This axle joins the last gear of a cleaning robot's drive to the wheel, 60,000 a year. Lengths are measured from the wheel-side face of the first bush toward the gear. Two sintered bushes with 4 mm bores lie at 0 to 3 and 11 to 14 mm. The nylon gear sits between 14.2 and 24.9 mm, and its outer face may be recessed to suit the axle; a cover follows at 25.4 mm. On the other side, the plastic wheel hub offers a 3.72 mm bore from -0.3 to -9.5 mm, and the floor pushes on the wheel at -3.3 mm with 16 N. The axle goes in from the gear's side, through both bushes, before the wheel is fitted. It has to pass 0.5 N m from gear to wheel, in both directions, at up to 77 rpm. The gear's pitch radius is 14 mm, so at that torque its teeth are pushed sideways with 500/(14 × cos 20°) = 38 N, at 22.1 mm.

Torque has to enter from one plastic part and leave into another, so both ends need shape and not just friction. At the gear a hexagon head, 7 mm across flats and 3 mm high, drops into a recess in the gear's face. At the wheel the end is knurled and pressed into the hub.

The knurl must pass both bushes, so the last 8.7 mm is only 3.8 mm in diameter, while the running length is 3.96 mm. A 0.4 mm chamfer starts it in the hub. The whole is 34 mm long.

A headed pin suits cold forming from wire at 60,000 a year, with hardly any waste, and C10C is strong enough. Torsion at the thin end is 16 × 500/(π × 3.8³) = 46 MPa. Bending at the first bush is 16 × 4.75 = 76 N mm, or 12 MPa. The gear overhangs the second bush and bends the axle more there: 38 × 9.6 = 365 N mm, or 60 MPa. With the 41 MPa of torsion in the running length that makes √(60² + 3 × 41²) = 93 MPa, less than half of the 200 MPa or so at which even annealed C10C yields. Zinc plating keeps rust off.

The model, in build123d:

```python
"""Wheel axle. The brief's datum is z = -6, and +z points toward the gear. The knurl is drawn as a plain cylinder of its outside diameter."""

import math
from build123d import *

NOSE_Z = -6
AXLE_D, AXLE_KNURL_D, AXLE_HEX, AXLE_TIP, AXLE_HEAD = 3.96, 3.8, 7, -15, 16  # the knurl passes through the bushes


def post(at, d, z0, z1, draft=0.0):
    """A round boss or hole of diameter d at z0, which narrows by its draft."""
    plane, long = Plane((at[0], at[1], z0), x_dir=(1, 0, 0), z_dir=(0, 0, z1 - z0)), abs(z1 - z0)
    return Solid.make_cone(d / 2, d / 2 - long * math.tan(math.radians(draft)), long, plane) if draft else Solid.make_cylinder(d / 2, long, plane)


def join(*features):
    add([s for f in features for s in f.solids()])


AXLE_TOP, AXLE_STEP = AXLE_HEAD + 3, NOSE_Z - 0.3

with BuildPart() as axle:
    join(post((0, 0), AXLE_D, AXLE_STEP, AXLE_HEAD), post((0, 0), AXLE_KNURL_D, AXLE_TIP, AXLE_STEP))
    chamfer(axle.edges().sort_by(Axis.Z)[0], 0.4)
    with BuildSketch(Plane.XY.offset(AXLE_HEAD)):
        RegularPolygon(AXLE_HEX / 2, 6, major_radius=False)
    extrude(amount=AXLE_TOP - AXLE_HEAD)

result = axle.part
```
